At the end of a submerged arc torch, this wearing part passes up to 1,000 A into a 4 mm steel wire that slides through it at up to 2.5 m/min. It screws into a copper tube of 22 mm outside diameter, whose end is flat and tapped M12, 18 mm deep. The wire comes down the tube's middle through an 8 mm bore. The tip works close to the arc, in hot flux, and is replaced when its bore has worn. Each new machine takes one, 40 a year.

The current should cross at a face, not in the thread. The tip is therefore turned from copper with a shoulder of 20 mm diameter that is drawn tight against the tube, with pliers, since the tip has no flats. Outside the M12 hole that leaves about 200 mm², or 5 A/mm² at 1,000 A. A groove behind the shoulder lets the thread end cleanly, so the faces meet.

The thread is 14 mm long and stops short of the bottom of the 18 mm hole. The bore is 4.3 mm, which lets the wire slide but keeps it close to the copper. The wire can stand 2 mm off the middle of the tube's 8 mm bore, but the tip allows it 0.15 mm, so on a sharp mouth in a flat face the end of a new wire would butt when it is fed down. The upper mouth is therefore countersunk at 60° to 9 mm diameter, about 4 mm deep. The wire's edge reaches at most 4 mm from the middle of the tube's bore, 0.5 mm inside the countersink's rim.

Below the tube the tip is 26 mm long, which gives the wire 36 mm of bore below the countersink. The last 14 mm taper from 20 to 12 mm, so the end takes little room in the flux.

The part in build123d (millimetres):

```python
"""Contact tip."""

from build123d import *

WIRE_D = 4
TIP_D = 20
TIP_L = 26
TIP_M = 12
MOUTH_D = 9  # countersunk at 60 degrees, to catch a new wire anywhere in the tube's 8 bore
PITCH = {4: 0.7, 5: 0.8, 6: 1, 8: 1.25, 10: 1.5, 12: 1.75, 16: 2, 20: 2.5, 24: 3}  # ISO 261


def outline(points, plane=Plane.XY):
    with BuildSketch(plane) as sketch:
        with BuildLine():
            Polyline(*points, close=True)
        make_face()
    return sketch.sketch


def half_section(*points):
    """Radius and height, for a revolve about z."""
    return outline(points, Plane.XZ)


def relief(m, z, way):
    """The groove between a shoulder at z and its thread, for a half section."""
    root, end = round(m / 2 - 0.7 * PITCH[m], 1), z + way * 2 * PITCH[m]
    return [(root, z), (root, end), (m / 2, end)]


r, b, m = TIP_D / 2, WIRE_D / 2 + 0.15, TIP_M / 2
mouth_depth = (MOUTH_D / 2 - b) * 3 ** 0.5  # 30 degrees to the axis
with BuildPart() as tip:
    revolve(half_section((b, -TIP_L), (m, -TIP_L), (r, 14 - TIP_L), (r, 0), *relief(TIP_M, 0, 1), (m, 13), (m - 1, 14), (MOUTH_D / 2, 14), (b, 14 - mouth_depth)), Axis.Z)

result = tip.part
```
